A sheet gripper's frame is welded from 63.5 mm square aluminium tube, and this part carries the whole frame on the robot's steel neck. Coordinates count from the part's centre, midway between two cross tubes whose centre lines lie at y = ±157.5 mm. The neck ends in a foot 200 mm square centred at (0, 38.5), with 11 mm holes at x = ±76 and y = -33.5, 38.5 and 110.5. Two clamps for a hose stand at x = -190, y = -112 and -78, each on two M6 screws 82 mm apart along x. The load makes about 1 kN m at the foot when the arm accelerates. The tubes are 666 mm long. The one at y = 157.5 also carries a welded deck, 4.76 mm thick and 480 mm wide along x, whose edge lies at y = 164.5. 800 a year.

Since the frame is welded aluminium, the seat is too: 6061-T6 plate, cut by laser and welded across the two tubes. At 316 mm deep its edges fall on the tubes' centre lines, where a fillet weld lies on the flat of the tube. At y = 158 the deck leaves a gap of only 6.5 mm, so one weld fills it and joins both plates to the tube.

The thickness comes from the threads. The neck must come off for service, so six M10 screws go straight into the plate, and 15.88 mm gives them 1.6 diameters of aluminium. With rows 72 mm apart, 1 kN m pulls the outer screws with about 3.5 kN each. Bending is mild: the tubes react with 1,000 / 0.315 = 3.2 kN, and 96 mm from the foot's edge that makes about 15 MPa across the 500 mm width. This also suits metal softened by welding.

The width of 500 mm reaches past the outer hose-clamp screws at x = -231. All the screws miss the tubes below, so their holes can run right through.

The model, in build123d:

```python
"""Gripper seat."""

import math
from types import SimpleNamespace as Sizes
from build123d import *

PITCH = {3: 0.5, 4: 0.7, 5: 0.8, 6: 1, 8: 1.25, 10: 1.5, 12: 1.75, 16: 2, 20: 2.5, 24: 3}
TAP_DRILL = {3: 2.5, 4: 3.3, 5: 4.2, 6: 5, 8: 6.8, 10: 8.5, 12: 10.2, 16: 14, 20: 17.5, 24: 21}
CLEARANCE = {3: 3.4, 4: 4.5, 5: 5.5, 6: 6.6, 8: 9, 10: 11, 12: 13.5, 16: 17.5, 20: 24, 24: 25}
CAPTIVE = {8: (16, 1.6), 10: (20, 2)}  # ISO 10644, the hardened washers of screws that bear on aluminium
COUNTERBORE = {5: 9.5, 6: 11, 8: 15, 10: 18, 12: 20, 16: 26, 20: 40}
CLAMP = Sizes(hole=46, wall=4, wide=104, long=30, screws=82, sleeve=(43.5, 47))
GRIPPER = Sizes(tube=63.5, wall=3.175, top=-150, rail_x=365, rail_y=(-175, 1235), cross_y=(-55, 260, 900, 1115), post_y=(-140, 1200), post=76, post_z=(-355, -62),
                neck=88.9, neck_wall=6.35, neck_angle=40, disc=18, foot=200, seat=(500, 316), seat_thick=15.88, cup_y=(210, 530, 850), cup_z=-361, cup=100,
                finger=420, finger_thick=7.94, bracket_x=260, bracket=(140, 130, 62), bracket_thick=6.35, bracket_bend=10, pad=(50, 55), pad_pitch=84, pad_out=32,
                deck=(480, 626), deck_thick=4.76, stay=12.7, stay_z=-76)
CUT = Mode.SUBTRACT


def polar(r, angle):
    return r * math.cos(math.radians(angle)), r * math.sin(math.radians(angle))


def outline(points, plane=Plane.XY, radius=0):
    """A polygon with round corners: (u, v) or (u, v, radius)."""
    with BuildSketch(plane) as shape:
        with BuildLine():
            Polyline(*[p[:2] for p in points], close=True)
        make_face()
        for p in points:
            if r := p[2] if len(p) > 2 else radius:
                fillet(shape.vertices().sort_by_distance((*p[:2], 0))[0], r)
    return shape.sketch


def corners(wide, high, radius=0, at=(0, 0)):
    return [(at[0] + u * wide / 2, at[1] + v * high / 2, radius) for u, v in ((-1, -1), (1, -1), (1, 1), (-1, 1))]


def oblong(wide, high, radius=0, plane=Plane.XY, at=(0, 0)):
    return outline(corners(wide, high, radius, at), plane)


def turned(profile, plane=Plane.XY, mode=Mode.ADD, radius=0):
    """Revolves a half section (r, z) about the plane's normal."""
    section = Plane(plane.origin, x_dir=plane.x_dir, z_dir=-plane.y_dir)
    return revolve(outline(profile, section, radius), Axis(plane.origin, plane.z_dir), mode=mode)


def holes(plane, points, d, depth, tap=0, thread=0, counterbore=None, ream=False, pitch=None):
    """Like holes that go in from a plane. counterbore: (diameter, depth)."""
    return Sizes(plane=plane, points=list(points), d=d, depth=depth, tap=tap, thread=thread, counterbore=counterbore, ream=ream, pitch=pitch or PITCH.get(tap))


def tapped(plane, points, size, thread, depth=None, pitch=None):
    return holes(plane, points, size - pitch if pitch else TAP_DRILL[size], depth or thread + 3 * PITCH[size], size, thread, pitch=pitch)


def passing(plane, points, size, depth, sunk=0, washer=False):
    return holes(plane, points, CLEARANCE[size], depth, counterbore=(CAPTIVE[size][0] + 1 if washer else COUNTERBORE[size], sunk) if sunk else None)


def drill(*patterns):
    for h in patterns:
        steps = [s for s in (h.counterbore, h.tap and (h.tap, h.thread), (h.d, h.depth)) if s]
        line = [(d / 2, -z) for (d, end), start in zip(steps, [0] + [s[1] for s in steps]) for z in (start, end)]
        with BuildPart() as hole:
            turned([(0, 0), *line, (0, -h.depth - 0.3 * h.d)])
        yield from (hole.part.moved(h.plane.location * Pos(*p)) for p in h.points)


def drilled(*patterns):
    with BuildPart(mode=Mode.PRIVATE):
        tools = list(drill(*patterns))
    add(tools, mode=CUT)


def clamp_points(at):
    return [(at[0] - CLAMP.screws / 2, at[1]), (at[0] + CLAMP.screws / 2, at[1])]


NECK_WAY = Vector(0, *polar(1, -GRIPPER.neck_angle))
SEAT_TOP = GRIPPER.top + GRIPPER.seat_thick
NECK_LONG = (SEAT_TOP + GRIPPER.seat_thick) / NECK_WAY.Z  # disc, neck and foot are one steel weldment, screwed to the aluminium frame
FOOT_Y = round(NECK_LONG * NECK_WAY.Y)
FOOT_HOLES = passing(Plane.XY.offset(GRIPPER.seat_thick), [(x, y) for x in (-76, 76) for y in (-72, 0, 72)], 10, GRIPPER.seat_thick + 1)
SEAT_Y = sum(GRIPPER.cross_y[:2]) / 2
HOSE_CLAMPS = [(-190, y) for y in (-112, -78)]
SEAT_THREADS = [tapped(Plane.XY.offset(GRIPPER.seat_thick), [p for at in HOSE_CLAMPS for p in clamp_points(at)], 6, 13, 18),
                tapped(Plane.XY.offset(GRIPPER.seat_thick), [(x, y + FOOT_Y - SEAT_Y) for x, y in FOOT_HOLES.points], 10, 20, 21)]

with BuildPart() as plate:
    extrude(oblong(*GRIPPER.seat, 20), GRIPPER.seat_thick)
    drilled(*SEAT_THREADS)

result = plate.part
```
